In a hydraulic pump, a spring sets the holding pressure. Its seat slides in a 30 mm bore in the cast iron housing, and a screw turned by hand pushes the seat inward. We need the part that closes the bore and carries this screw.

- Housing: flat face, about 40 × 48 mm, with the bore at its centre. Four M6 holes, 12 mm deep, lie round the bore at 27 × 35 mm, the 35 along the long side.
- Screw: M12 × 40, on the bore's axis, pressing on the seat's flat back. A locknut 10.8 mm high holds it from outside.
- Seat: its back normally lies 5 mm inside the housing face. It can go 1.5 mm further in, to a shoulder in the bore. Going out, it must stop at the housing face.
- Spring: 81 N/mm, compressed by at most 9.5 mm.
- An O-ring on the seat keeps the oil in. Outside, expect oily hands and a 35 °C shop.
- Quantity: 400 a year.

The spring pushes with at most 81 × 9.5 = 770 N, so this can be a plain plate. I cut it by laser from 12 mm mild steel, drill it in a jig, tap the centre, tumble it and paint it black.

The thread sets the thickness: 12 mm gives the M12 screw one diameter. Bending asks for less. Taken as a beam across the 35 mm screw spacing, with 28 mm of width left beside the thread, the plate sees 770 × 35 / 4 / (28 × 12² / 6) = 10 MPa. It sees far more when the screw is driven on after the seat has met its shoulder: 20 N·m on the key pushes with about 20 / (0.14 × 0.012) = 11,900 N, which makes 155 MPa. That is still below the steel's yield point of 235 MPa. Plate and locknut take 22.8 mm of the 33.5 mm of screw that stands outside at the deepest setting.

The outline follows the housing face, 40 × 48 mm, with 4 mm corners. The inner face is left flat: it covers the bore's edge and so stops the seat. It needs no gasket, because the seat's O-ring holds the oil, and no centring spigot. The 6.6 mm holes let the plate sit 0.3 mm off centre, which does no harm to a screw pressing on a flat back.

The model, in build123d:

```python
"""Spring cap."""

import math
from collections import namedtuple
from build123d import *

Thread = namedtuple("Thread", "d pitch core")
Cut = namedtuple("Cut", "tool at way d depth pitch", defaults=[0])  # drill, flat, ream, bore, lead or tap
M12 = Thread(12, 1.75, 10.2)
M6_CLEAR = 6.6
DOWN = (0, 0, -1)
CAP_H = 48
CAP_W = 40
CAP_T = 12
CAP_BOLTS = [(z * 13.5, y * 17.5) for z in (-1, 1) for y in (-1, 1)]
POINT = 1 / (2 * math.tan(math.radians(59)))  # height of a drill's point, in diameters


def tapped(at, way, thread, depth, drilled):
    return [Cut("drill", at, way, thread.core, drilled), Cut("tap", at, way, thread.d, depth, thread.pitch)]


def lead_mouth(cut):
    return cut.d + 2 * cut.depth * math.tan(math.radians(30))


def drillings(cuts):
    """The metal that a list of holes takes away."""
    holes = [Solid.make_cone(lead_mouth(c) / 2, c.d / 2, c.depth, Plane(c.at, z_dir=c.way)) if c.tool == "lead"
             else Solid.make_cylinder(c.d / 2, c.depth, Plane(c.at, z_dir=c.way)) for c in cuts]
    return holes + [Solid.make_cone(c.d / 2, 0, c.d * POINT, Plane(c.at, z_dir=c.way).offset(c.depth)) for c in cuts if c.tool == "drill"]


CAP_CUTS = [*tapped((0, 0, CAP_T), DOWN, M12, CAP_T + 4, CAP_T + 7), *[Cut("drill", (x, y, CAP_T), DOWN, M6_CLEAR, CAP_T + 1) for x, y in CAP_BOLTS]]

with BuildPart() as cap:
    with BuildSketch():
        RectangleRounded(CAP_W, CAP_H, 4)
    extrude(amount=CAP_T)
    add(drillings(CAP_CUTS), mode=Mode.SUBTRACT)

result = cap.part
```
